Please design the screw that shuts and opens an underwater gripper. It turns at 190 rpm and pulls or pushes a bronze rod with 300 N, 450 at the motor's limit, and up to 520 N when the stroke ends.

Count from the front face of its bearing, plus towards the motor. The bearing is 10 x 26 x 8, at 0 to 8, with an inner ring 15.1 outside. It floats lengthwise by about 0.6 mm either way on rubber, and the screw must move with it in both directions. The rod is tapped M8 x 1.25 in a hole 24 deep; its end face travels between -6.5, gripper shut, and -16.7, open. The motor's shaft is 4 mm with a flat that leaves 3.5, its tip at 16, and it must carry torque only, 0.3 N m. Screw heads on the motor's mount begin at 22.5. The space is greased and dry, though a worn seal may let salt water in. 100 a year.

Torque comes from the motor and thrust goes to the bearing, so the two must be kept apart. The hub slides on the motor's shaft: a broached D-hole, 6 mm deep, engages 4.8 mm and leaves 1.2 at the bottom for the float. A 3 mm pilot hole goes 3 mm deeper and takes the broach's chips. They come to about 27 mm³ and it holds 23 there, so it is drilled clear more than once as the broach goes down.

Shutting the gripper pulls the screw forward, and a 14 mm shoulder behind the bearing takes that. Opening pushes it back, against a clip in a groove just ahead of the bearing. The hub ends at 20.8, so it clears the screw heads even at full float.

The M8 thread runs to -26. With the gripper open it still sits 9.3 mm in the rod, more than its own diameter. At the 520 N of the stroke's end its core carries 520 / 32.8 = 16 MPa.

I choose 316 in case a seal leaks. It is turned, and runs well in bronze.

The model, in FreeCAD:

```python
"""Lead screw. Its hub slides on the gearmotor's shaft and is driven by the flat.
Drawn along z, which runs towards the motor; the bearing's front face lies at z = -163."""

import FreeCAD as App
import Part
from FreeCAD import Vector

GRIP_BEARING = -163
GRIP_MOTOR = -135
MOTOR_SHAFT_D = 4
MOTOR_SHAFT_FLAT = 1.5
MOTOR_SHAFT_SEAT = 6
LEAD_SCREW_TIP = -189
BEARINGS = {"608": (8, 12.5, 22, 7), "688": (8, 10.6, 16, 5), "6000": (10, 15.1, 26, 8)}  # bore, inner ring, outside, width
SCREW_SEAT_D = 10.005


def contour(*points):
    """A closed half section from (diameter, z) corners; a third number chamfers that corner. Gives points on the XZ plane."""
    out, flat = [], [Vector(p[0] / 2, 0, p[1]) for p in points]
    for k, p in enumerate(points):
        neighbours = (flat[k - 1], flat[(k + 1) % len(flat)])
        out += [flat[k] + (n - flat[k]).normalize() * p[2] for n in neighbours] if len(p) > 2 else [flat[k]]
    return out


def spin(profile):
    face = Part.Face(Part.makePolygon(profile + [profile[0]]))
    return face.revolve(Vector(0, 0, 0), Vector(0, 0, 1), 360)


BEARING_BACK = GRIP_BEARING + BEARINGS["6000"][3]
CARRIER_WALL = GRIP_MOTOR - 2.5
LEAD_HUB_END, BROACH_PILOT_D = CARRIER_WALL - 4.7, 2 * MOTOR_SHAFT_FLAT
BROACH_FLOOR = LEAD_HUB_END - MOTOR_SHAFT_SEAT - 3
LEAD_SCREW = contour(
    (0, LEAD_SCREW_TIP), (8, LEAD_SCREW_TIP, 0.9), (8, GRIP_BEARING - 2.9), (SCREW_SEAT_D, GRIP_BEARING - 2.9, 0.3),
    (SCREW_SEAT_D, GRIP_BEARING - 1.05), (8, GRIP_BEARING - 1.05), (8, GRIP_BEARING), (SCREW_SEAT_D, GRIP_BEARING),  # groove to DIN 6799
    (SCREW_SEAT_D, BEARING_BACK), (14, BEARING_BACK), (14, LEAD_HUB_END, 0.5),
    (BROACH_PILOT_D, LEAD_HUB_END, 0.7), (BROACH_PILOT_D, BROACH_FLOOR), (0, BROACH_FLOOR - 0.3 * BROACH_PILOT_D))


def flatted_shaft(play):
    """The end of the gearmotor's shaft, 4 with a flat at 3.5, as it sits in the hub."""
    z = LEAD_HUB_END - MOTOR_SHAFT_SEAT
    shaft = Part.makeCylinder(MOTOR_SHAFT_D / 2 + play, MOTOR_SHAFT_SEAT, Vector(0, 0, z))
    flat = Part.makeBox(MOTOR_SHAFT_D, MOTOR_SHAFT_D, MOTOR_SHAFT_SEAT + 2,
                        Vector(MOTOR_SHAFT_FLAT + play, -MOTOR_SHAFT_D / 2, z - 1))
    return shaft.cut(flat)


result = spin(LEAD_SCREW).cut(flatted_shaft(0.02))
Part.show(result)
```
